In a toy quadcopter a soft lithium pouch cell is pressed up against the ceiling of its bay. The ceiling has two openings, and soldered joints and leads lie above them. This piece keeps them away from the pouch.

- Openings: each 6 mm wide and 9 mm long, on the bay's middle line, centred 13.5 mm in front of and behind the craft's centre.
- A lead window starts 26.4 mm behind the centre and must stay open.
- Guides for the cell leave 17 mm of width.
- Height to spare above the cell: 0.3 mm at most.
- It goes on by hand from below and stays on when the cell is renewed.
- Yearly need: 200,000.

With 0.3 mm of height this can only be a film. PET at 0.2 mm insulates, resists a stray wire end and is stiff enough to bridge a 6 mm opening. It is self-adhesive, so it stays up when the cell comes out.

One strip covers both openings, which is quicker to place than two patches. It is 11 mm wide, so 2.5 mm sticks on each side of an opening. The openings span 36 mm from end to end and the strip is 41 mm long, so 2.5 mm sticks at each end too. It stops 5.9 mm short of the lead window.

The ends need that much because the strip goes on by hand with no stop to set it against. A 37 mm strip would leave only about 0.5 mm at each end: 1 mm off, and a slit of about 0.5 mm lies open over the pouch. With 41 mm, 1.5 mm still sticks there.

The corners have a 1 mm radius so that they do not lift, and the strip is cut on a steel-rule die.

The model, in build123d:

```python
"""Insulator."""

from build123d import *

FILM = (11, 41, 0.2)
PAD_R = 1


def pad(width, length, thickness):
    with BuildPart() as piece:
        with BuildSketch():
            RectangleRounded(width, length, PAD_R)
        extrude(amount=thickness)
    return piece.part


result = pad(*FILM)
```
